At each end of the cabinet a rail ties the front and rear posts together at the top and carries one end of the two beams from which the robot hangs.

Take the rail's middle as datum, level with the posts' tops.
- The posts are mild steel, 100 mm wide, with 1,180 mm between their inner faces.
- The beams are 80 mm wide and pass underneath, centred 280 mm forward and 100 mm rearward. Their upper faces lie 100 mm below the posts' tops.
- Together the beams bring down 1,100 N at worst, with the robot accelerating; either may take most of it.
- A 1.9 mm roof sheet lies on top, held here by one M4 x 8 screw at the middle, 40 mm in from the rail's outer face.

The rail may sag 0.1 mm at most, or the robot loses its place. Indoors, painted; 120 a year.

Stiffness decides here, not strength. The posts' tops and the beams leave exactly 100 mm of height, so I use all of it: steel tube 100 high, 80 wide, with a 4 mm wall.

Its second moment of area is 1.9 million mm4. Even with all 1,100 N at mid-span and the ends free to turn, it sags 0.09 mm. Where the beams really sit, the bending moment is at most 315 N m, or 8 MPa.

The tube is sawn to 1,180 mm and welded between the steel posts; the beams are welded to its flat underside.

The roof screw needs no nut. Under the 1.9 mm sheet 6 mm of it remain, and the 4 mm wall gives nearly six turns of M4. The hole is tapped at the middle of the upper face, 40 mm in, which is the tube's centre line.

The model, in build123d:

```python
"""Short top rail. Origin: the middle of its outer face, 50 mm below the posts' tops; y points up and z out of the cabinet."""

from collections import namedtuple
from functools import cache
from build123d import *

DEPTH = 1380
POST = 100
TUBE_CORNER = 1.25
SHORT = DEPTH - 2 * POST
Tube = namedtuple("Tube", "face depth wall")
TOP_TUBE = Tube(100, 80, 4)
DOWN = (Align.CENTER, Align.CENTER, Align.MAX)


def spot(at, way, x=None):
    """A place at a point, with its z along way."""
    return Location(Plane(at, x_dir=x, z_dir=way))


def hole(d, places, depth):
    """Plain holes, down from each place."""
    with Locations(*places):
        Cylinder(d / 2, depth, align=DOWN, mode=Mode.SUBTRACT)


def tube(size, length):
    """Rectangular tube along x, with its outer face on z = 0."""
    with BuildSketch() as section:
        with Locations((0, -size.depth / 2)):
            RectangleRounded(size.face, size.depth, TUBE_CORNER * size.wall)
            RectangleRounded(size.face - 2 * size.wall, size.depth - 2 * size.wall, (TUBE_CORNER - 1) * size.wall, mode=Mode.SUBTRACT)
    extrude(Plane.YZ * section.sketch, amount=length / 2, both=True)


def on_top(size, xs, inward):
    """Places on the upper face of a tube that lies in a wall."""
    return [spot((x, size.face / 2, -inward), (0, 1, 0)) for x in xs]


@cache
def make_short_top_rail():
    with BuildPart() as rail:
        tube(TOP_TUBE, SHORT)
        hole(4, on_top(TOP_TUBE, [0], TOP_TUBE.depth / 2), TOP_TUBE.wall)
    return rail.part


result = make_short_top_rail()
```
